This is the outer body of a mains socket at the end of a short cord. People hold it while pushing plugs in and pulling them out. Depths run from the mouth plane, along the cord's axis.

- Hold a rigid closed shell: a cup 42 mm across with its rim 1 mm deep; a collar and lid 48 mm across from 16.5 to 32.6; ribs behind the lid, up to 40 mm long across the box's short side, down to 37.6; a box 44.8 x 19 mm down to 49; thin blades 18.6 mm wide down to 66.5.
- Cover two clip housings on the shell, 9.6 mm wide and 46.6 mm apart over their outsides, across the box's short side.
- Insulate three crimps and cores between 49 and 70 mm.
- Hold a PVC-sheathed cord, 6.5 mm across, whose sheath ends 70 mm deep: 2 mm of movement at most under 60 N. It must not kink at the exit.
- Stay within 65 mm across and 110 mm long.
- Indoor use; cannot be opened; 100,000 a year.

Soft PVC moulded over the wired shell closes the socket for good, insulates the crimps and fuses to the PVC sheath. The sheath is gripped from 70 mm to the end at 98: 60 N over π × 6.5 × 28 mm is only 0.1 MPa.

The round part is 52.5 mm across, which leaves about 2.2 mm over most of the collar, and 1.3 at its rear where the wedge ribs run out. Two wedge ribs cover the clip housings and bring the width to 57.5. Behind the lid's ribs the body is flattened to 25 mm, leaving 2.5 to 3 mm over the box's long sides and giving the fingers two flat faces with low ridges and a sunk label panel.

The tail is a sleeve with four rows of slots, so that it bends with the cord. The first row is shallow, next to the stiff body. The others stop at 5.2 mm radius, which keeps almost 2 mm of PVC over the sheath. All slots open square to the flat faces, the way the mould parts.

The model, in FreeCAD:

```python
"""Socket body."""

import FreeCAD as App
import Part
from FreeCAD import Vector
from math import cos, radians, sin, tan

draft, deep_draft = 0.6, 1  # degrees
slope = tan(radians(draft))
wall, thin_wall, root_r = 1.5, 1.2, 0.5
cord_d = 6.5
straight = 111
core_d, core_circle, bare = 2.3, 1.4, 0.5
wire_d, crimp_l = 1.05, 4  # a crimp closes the 1.0 mm2 of loose strands to 0.87
sheath_in_socket = -70
well_depth = 17.5
hole_pitch = 19
rim_r = 21
rim_z = -1
mouth_r = 22.3
socket_outline = [(26.25, 0), (26.25, -32), (24.2, -52), (18.3, -60.5), (10, -69.5), (8.9, -97.3), (0, -97.8)]
socket_blends = [60, 3, 40, 9, 1.5]
grip_y, grip_round, lip_round, rib_round = 12.5, 1.5, 0.6, 0.8
grip_outline = [(30, -38), (grip_y, -42.5), (grip_y, -62.5), (9.3, -70.5), (20, -76)]
grip_blends = [4, 3, 1.5]
rib_w, rib_front, rib_rear = 15.5, (28.85, -6.5), (24.6, -37.5)
panel_w, panel_h, panel_z, panel_depth = 30.5, 8, -52, 0.6
ridges, ridge_w, ridge_h = [(-45.5, 30.5), (-58.6, 21), (-60.9, 20)], 1.4, 0.4
slot_w, slot_z, slot_pitch, slot_floors = 2.4, -76.2, 5.6, [8.6, 5.2, 5.2, 5.2]
spine_w, side_web = 2.6, 1.2
shutter_h = 5.5
rock_room = 1.5
head_room = 1.15
frame_h, plate_t, lid_t, seam_l = rock_room + shutter_h + head_room, 2.5, 3.2, 1.8
under_floor = -well_depth - thin_wall
plate_z = under_floor - frame_h
lid_z = plate_z - plate_t
collar_out, collar_top, collar_z = 24, -16.5, lid_z - seam_l
channel_w = 5.6
channel_out = 21.3
channel_z = -2.7
housing_t = 2
sheet, neck_r, strap_r = 0.7, 2.1, 1  # strip and inner bend radii; the contact's neck is bent along the grain
leaf_rise = 15.8
flare_room = 2.4
contact_tail_w, strap_tail_w = 7, 3.6  # the contacts' tails carry the load, the strap's only a fault's current
contact_reach, strap_reach, contact_drop = 6.2, 0.65, 9.5
contact_z = plate_z - flare_room - leaf_rise
strap_z = lid_z - sheet / 2
strap_drop = contact_drop + strap_z - contact_z
box_w = 44.8
box_l = 19
box_r = 4
box_floor = 3.6
cell_z = contact_z - sheet / 2
box_z = cell_z - box_floor
gusset_t, gusset_h, gussets = 2.4, 5, [(-17.5, 13), (-12.3, 17), (-3.8, 20), (0.8, 20), (5.5, 19.5), (12.3, 17), (17.5, 13)]  # x and reach in y
blade_w, comb_l, blades = 18.6, 4.5, [(-12.3, -61, 8.4), (-3.8, -66.5, 5.4), (5.5, -66, 5.4), (12.3, -61, 8.4)]  # x, end in z and fork's width


def level(x, z):
    """A place whose plane faces up."""
    return App.Placement(Vector(x, 0, z), App.Rotation())


def upright(x, y, z):
    """A place whose plane faces -y, with its height along z."""
    return App.Placement(Vector(x, y, z), App.Rotation(Vector(1, 0, 0), 90))


def rectangle(width, height, z):
    x, y = width / 2, height / 2
    corners = [(-x, -y), (x, -y), (x, y), (-x, y), (-x, -y)]
    return Part.makePolygon([Vector(*corner, z) for corner in corners])


def round_rectangle(width, height, radius, z):
    x, y = width / 2 - radius, height / 2 - radius
    arcs = []
    for centre_x, centre_y, angle in [(x, y, 0), (-x, y, 90), (-x, -y, 180), (x, -y, 270)]:
        circle = Part.Circle(Vector(centre_x, centre_y, z), Vector(0, 0, 1), radius)
        arcs.append(Part.ArcOfCircle(circle, radians(angle), radians(angle + 90)).toShape())
    edges = []
    for arc, following in zip(arcs, arcs[1:] + arcs[:1]):
        edges += [arc, Part.makeLine(arc.Vertexes[-1].Point, following.Vertexes[0].Point)]
    return Part.Wire(edges)


def slot(length, width, z):
    x, r = (length - width) / 2, width / 2
    return Part.Wire([
        Part.makeLine(Vector(-x, r, z), Vector(x, r, z)),
        Part.Arc(Vector(x, r, z), Vector(x + r, 0, z), Vector(x, -r, z)).toShape(),
        Part.makeLine(Vector(x, -r, z), Vector(-x, -r, z)),
        Part.Arc(Vector(-x, -r, z), Vector(-x - r, 0, z), Vector(-x, r, z)).toShape(),
    ])


def prism(place, width, height, length, taper=draft):
    """A drafted block on a placed plane; a negative taper widens it."""
    inset = 2 * abs(length) * tan(radians(taper))
    block = Part.makeLoft(
        [rectangle(width, height, 0), rectangle(width - inset, height - inset, length)], True, True
    )
    block.Placement = place
    return block


def round_prism(radius, start, end, taper=slope):
    """A drafted cylinder that has this radius at its start."""
    length = abs(end - start)
    return Part.makeCone(radius, radius - taper * length, length, Vector(0, 0, start), Vector(0, 0, end - start))


def blended(outline, blends):
    """A closed outline with these radii at the corners between its first and last points."""
    edges = []
    last = outline[0]
    for before, corner, after, radius in zip(outline, outline[1:], outline[2:], blends):
        back = (before - corner).normalize()
        ahead = (after - corner).normalize()
        half = back.getAngle(ahead) / 2
        reach = radius / tan(half)
        start, end = corner + back * reach, corner + ahead * reach
        edges.append(Part.makeLine(last, start))
        if radius:
            middle = corner + (back + ahead).normalize() * (radius / sin(half) - radius)
            edges.append(Part.Arc(start, middle, end).toShape())
        last = end
    edges.append(Part.makeLine(last, outline[-1]))
    edges.append(Part.makeLine(outline[-1], outline[0]))
    return Part.Face(Part.Wire(edges))


def both_sides(shape):
    return shape.fuse(shape.rotated(Vector(0, 0, 0), Vector(0, 0, 1), 180))


live, neutral, earth = range(3)
terminal_places = [
    App.Placement(Vector(hole_pitch / 2, 0, contact_z), App.Rotation()),
    App.Placement(Vector(-hole_pitch / 2, 0, contact_z), App.Rotation(Vector(0, 0, 1), 180)),
    App.Placement(Vector(0, 0, strap_z), App.Rotation()),
]
tails = [*2 * [(contact_tail_w, contact_reach, contact_drop, neck_r)], (strap_tail_w, strap_reach, strap_drop, strap_r)]


def crimp_mouth(pole):
    """Where the conductor enters a terminal's crimp."""
    tail_w, reach, drop, _ = tails[pole]
    return Vector(reach + sheet / 2 + wire_d / 2, tail_w / 2, -drop)


def bare_tail(tail_w, reach, drop, radius):
    outline = [
        (-wall, sheet / 2),
        (reach + sheet / 2, sheet / 2),
        (reach + sheet / 2, -drop),
        (reach - sheet / 2, -drop),
        (reach - sheet / 2, -sheet / 2),
        (-wall, -sheet / 2),
    ]
    side = blended([Vector(x, -tail_w / 2, z) for x, z in outline], [radius + sheet, 0, 0, radius])
    return side.extrude(Vector(0, tail_w, 0))


def tail(pole):
    """It ends in an open hook, which the crimp rolls round the conductor until its tip is pressed home on the tail."""
    crimp_r = wire_d / 2 + sheet
    crimp = Part.makeCylinder(crimp_r, crimp_l)  # the shut seam is not drawn
    # Turned so that the round face starts at the tail's edge
    crimp.Placement = App.Placement(crimp_mouth(pole), App.Rotation(Vector(0, 0, 1), 180))
    return bare_tail(*tails[pole]).fuse(crimp).removeSplitter()


def well_outside():
    # closed housings behind the earth clips
    housing = prism(
        level(0, collar_top),
        channel_w + 2 * housing_t,
        2 * (channel_out + housing_t),
        channel_z + thin_wall - collar_top,
    )
    return (
        round_prism(collar_out, collar_z, collar_top)
        .fuse(round_prism(rim_r, rim_z, under_floor, -tan(radians(deep_draft))))
        .fuse(housing)
    )


def cap_outside():
    """A lid with a box for the contacts. Its ribs core the grip's PVC out, and leave the crimping tools a way in along y."""
    back_z = lid_z - lid_t
    inset = slope * (back_z - box_z)
    outline = round_rectangle(box_w, box_l, box_r, back_z)
    end = round_rectangle(box_w - 2 * inset, box_l - 2 * inset, box_r - inset, box_z)
    box = Part.makeLoft([outline, end], True, True)
    root = App.BoundBox(
        -box_w / 2 - 1, -box_l / 2 - 1, back_z - 1, box_w / 2 + 1, box_l / 2 + 1, back_z + 1
    )
    cap = round_prism(collar_out, collar_z, back_z).fuse(box)
    cap = cap.makeFillet(root_r, [edge for edge in cap.Edges if root.isInside(edge.BoundBox)])
    for x, reach in gussets:
        cap = cap.fuse(prism(level(x, back_z), gusset_t, 2 * reach, -gusset_h))
    for x, end_z, comb_w in blades:  # they part the crimps, and their forked ends keep the cores in the middle of the PVC
        blade = prism(level(x, back_z), gusset_t, blade_w, end_z - back_z)
        fork = prism(level(x, end_z + comb_l), 2 * gusset_t, comb_w, -comb_l, -draft)
        cap = cap.fuse(blade.cut(fork))
    return cap


def sleeve_slots(width, x, z, floor_r):
    """Pockets in both halves of a sleeve, down to a round floor."""
    pocket = prism(upright(x, -side_web / 2, z), width, slot_w, 12, -1.5)
    return both_sides(pocket).cut(Part.makeCylinder(floor_r, 200, Vector(0, 0, -100)))


def socket_outside():
    profile = blended([Vector(x, 0, z) for x, z in [(0, 0), *socket_outline]], [lip_round, *socket_blends])
    body = profile.revolve(Vector(0, 0, 0), Vector(0, 0, 1), 360)
    # The flattened grip
    grip = blended([Vector(-30, y, z) for y, z in grip_outline], grip_blends).extrude(Vector(60, 0, 0))
    body = body.cut(both_sides(grip))
    grip_edges = [
        edge
        for edge in body.Edges
        if not edge.Degenerated and not isinstance(edge.Curve, (Part.Line, Part.Circle))
    ]
    body = body.makeFillet(grip_round, grip_edges)
    # Wedge ribs over the earth clips, which run out into the cup
    (front_y, front_z), (rear_y, rear_z) = rib_front, rib_rear
    fall = (front_y - rear_y) / (front_z - rear_z)
    top_y, bottom_y = front_y + fall * (1 - front_z), front_y + fall * (-100 - front_z)
    crests = [(-top_y, 1), (top_y, 1), (bottom_y, -100), (-bottom_y, -100), (-top_y, 1)]
    under_crests = Part.Face(Part.makePolygon([Vector(-30, y, z) for y, z in crests])).extrude(Vector(60, 0, 0))
    foot = 2 * 7 * tan(radians(2))
    rib = prism(
        upright(0, 7 - front_y, (front_z + rear_z) / 2),
        rib_w + foot,
        front_z - rear_z + foot,
        8,
        2,
    ).common(under_crests)
    crest = min(rib.Faces, key=lambda face: face.CenterOfMass.y)
    rib = rib.makeFillet(rib_round, sorted(crest.Edges, key=lambda edge: edge.CenterOfMass.z)[1:])
    body = body.common(under_crests).fuse(both_sides(rib)).removeSplitter()
    # Label panel, grip ridges and the sleeve's slots
    panel = prism(upright(0, panel_depth - grip_y, panel_z), panel_w, panel_h, 1, -10)
    body = body.cut(both_sides(panel))
    inset = 2 * ridge_h * tan(radians(30))
    for z, length in ridges:
        ridge = Part.makeLoft(
            [slot(length, ridge_w, 0), slot(length - inset, ridge_w - inset, ridge_h)], True, True
        )
        ridge.Placement = upright(0, -grip_y, z)
        body = body.fuse(both_sides(ridge))
    for row, floor_r in enumerate(slot_floors):
        z = slot_z - row * slot_pitch
        outlines = [(12, x * (6 + spine_w / 2)) for x in (1, -1)] if row else [(24, 0)]
        for width, x in outlines:
            body = body.cut(sleeve_slots(width, x, z, floor_r))
    return body


def sheath_end(z):
    return Part.makeCylinder(cord_d / 2, z + straight, Vector(0, 0, -straight))


def socket_mouth():
    return Part.makeCone(rim_r, mouth_r, -rim_z, Vector(0, 0, rim_z))


def socket_insert():
    """The shut envelope of well and cap, with tails, cores and sheath, as they lie in the mould."""
    wiring = []
    for pole, place in enumerate(terminal_places):
        terminal = tail(pole)
        terminal.Placement = place
        wiring += [terminal, socket_lead(pole)]
    return [well_outside(), cap_outside(), *wiring, sheath_end(sheath_in_socket)]


core_places = [
    Vector(-core_circle * sin(radians(angle)), core_circle * cos(radians(angle)), 0) for angle in (120, 240, 0)
]
socket_bow = 3.5


def lead(start, crimp, bow):
    """A core from the sheath's end to its crimp, where it is stripped."""
    end = crimp - Vector(0, 0, bare)
    run = Vector(0, 0, (end.z - start.z) / (3 if bow else 2.5))
    belly = [(start + end) * 0.5 + Vector(0, bow * 8 / 3, 0)] if bow else []
    curve = Part.BezierCurve()
    curve.setPoles([start, start + run, *belly, end - run, end])
    path = Part.Wire([curve.toShape()])
    section = Part.Wire([Part.Circle(start, Vector(0, 0, 1), core_d / 2).toShape()])
    core = path.makePipeShell([section], True)
    wire = Part.makeCylinder(wire_d / 2, crimp_l / 2 + bare + 0.2, crimp - Vector(0, 0, bare + 0.2))
    return core.fuse(wire)


def socket_lead(pole):
    start = Vector(-core_places[pole].x, core_places[pole].y, sheath_in_socket)
    crimp = terminal_places[pole].multVec(crimp_mouth(pole))
    return lead(start, crimp, socket_bow * (pole == earth))


body = socket_outside()
for room in (socket_mouth(), *socket_insert()):
    body = body.cut(room)

result = body
Part.show(result)
```
